A vibrating bowl for small screws is held down by one M10 screw through its hub. This part joins hub and wall, and seats the bowl on its drive.

Datum: the bowl's axis, and the plane of the drive's rim.

- The rim is flat from 88 to 101 mm radius. Inside it the drive is dished 1 mm deep.
- The hub, 50 mm in diameter, ends 0.8 mm below the datum plane. The screw draws it down the last 0.2 mm to the dish. This part must yield elastically by that much, and so press the bowl onto the rim.
- The wall has an inside diameter of 209 mm and ends at the datum plane. Hub and wall are stainless 304.
- The bowl's floor is overhead, its underside 6.5 mm up at the wall and higher inward.
- The bowl twists 0.2° each way at 100 Hz, so mass counts.
- 120 a year.

The plate has to be a seat and a spring at once: stiff enough to press the bowl onto the rim, yet able to give 0.2 mm in the middle. It is laser-cut from 4 mm stainless 304, which welds to hub and wall of the same steel.

Six windows between 38 and 92 mm radius leave six spokes, 18 mm wide and free for 50 mm, up to the rim at 88 mm. Taken as beams fixed at both ends, they press with 6 × 12EI/L³ × 0.2 mm, about 2.1 kN. Their stress is 3Etδ/L² = 3 × 193,000 × 4 × 0.2 / 50² = 185 MPa, under the 205 MPa at which 304 yields. A 6 mm plate would reach 278 MPa.

The windows also take about 0.5 kg off the shaking mass, half of the plate. Their corners have a radius of 8 mm.

Outside them a closed ring remains, which bears on the rim from 92 to 101 mm radius. Gaps of 0.1 mm at hub and wall are left for the welds.

The model, in CadQuery:

```python
"""Screw bowl bottom."""

import cadquery as cq


def mid(span):
    return sum(span) / 2


BOWL_T = 1.5
HUB_D = 50
SEAM = 0.1
BOTTOM_T, BOTTOM_WINDOWS, BOTTOM_SPOKES = 4, (38, 92), (6, 18)  # a bowl's bottom plate: radii of its windows; count and width of the spokes between them
BOWL_R = {"left": 114, "right": 106}

side = "right"

count, width = BOTTOM_SPOKES
spokes = (
    cq.Workplane("XY")
    .polarArray(mid(BOTTOM_WINDOWS), 0, 360, count)
    .rect(BOTTOM_WINDOWS[1], width)
    .extrude(BOTTOM_T)
)
windows = (
    cq.Workplane("XY")
    .circle(BOTTOM_WINDOWS[1])
    .circle(BOTTOM_WINDOWS[0])
    .extrude(BOTTOM_T)
    .cut(spokes)
    .edges("|Z")
    .fillet(8)
)

result = (
    cq.Workplane("XY")
    .circle(BOWL_R[side] - BOWL_T - SEAM)
    .circle(HUB_D / 2 + SEAM)
    .extrude(BOTTOM_T)
    .cut(windows)
)
```
